Every coil of a dry-type transformer is wound on a tube that insulates its 120 V inner winding from the earthed core leg and stays in the coil for life, at up to about 165 °C; three coils a transformer make 6,000 tubes a year. The finished coil is lowered over a leg 60 mm wide and 130 mm deep, and 3 mm wedges are then driven between leg and tube at front and rear, where tie plates and their paper also stand 2 mm off the outer legs. From the middle of the leg's height, the turns reach z ±86 mm, and fillers carry them on supports at z ±102 mm, which must press on the turns and not on the tube.

The tube is the first layer of the coil, so it is made where the coil is made: aramid paper is wound on the same mandrel until it is 1.5 mm thick. This needs no mould, and aramid stands the coil's heat. The varnish later bonds it to the turns.

The inside measures 62 x 136 mm. At the sides that leaves 1 mm to the leg, enough to lower the coil. At front and rear it leaves 3 mm, which the wedges fill to centre the coil and which clears the tie plates by 1 mm. The inner corners have a 3 mm radius.

The height is 200 mm, so the tube ends 2 mm short of the supports at top and bottom. If it were as high as the fillers, it would take part of the force meant for the turns. It still reaches 14 mm past the winding at each end, which lengthens the surface path from the conductor to the core.

CAD program (FreeCAD, mm):

```python
"""Coil tube."""

import FreeCAD as App
import Part
from FreeCAD import Vector

LEG_W = 60
STACK = 130
WINDOW_H = 220
TUBE_PLAY, TUBE_T, TUBE_R = 1, 1.5, 3
WEDGE_T = 3
BLOCK_T = 8
FILLER_PROUD = 2  # beyond each end of the tube, so that the supports press on the turns alone
COIL_H = WINDOW_H - 2 * BLOCK_T
PAPER_H = COIL_H - 2 * FILLER_PROUD


def grown(outline, by):
    """An outline of the coil (half width, half depth, corner radius), further out all round."""
    return tuple(size + by for size in outline)


def rounded_block(outline):
    half_width, half_depth, corner = outline
    block = Part.makeBox(2 * half_width, 2 * half_depth, PAPER_H, Vector(-half_width, -half_depth, -PAPER_H / 2))
    upright = [e for e in block.Edges if e.BoundBox.ZLength > PAPER_H / 2]
    return block.makeFillet(corner, upright)


paper = ((LEG_W / 2 + TUBE_PLAY, STACK / 2 + WEDGE_T, TUBE_R), TUBE_T)

tube = rounded_block(grown(*paper)).cut(rounded_block(paper[0]))

result = tube
Part.show(result)
```
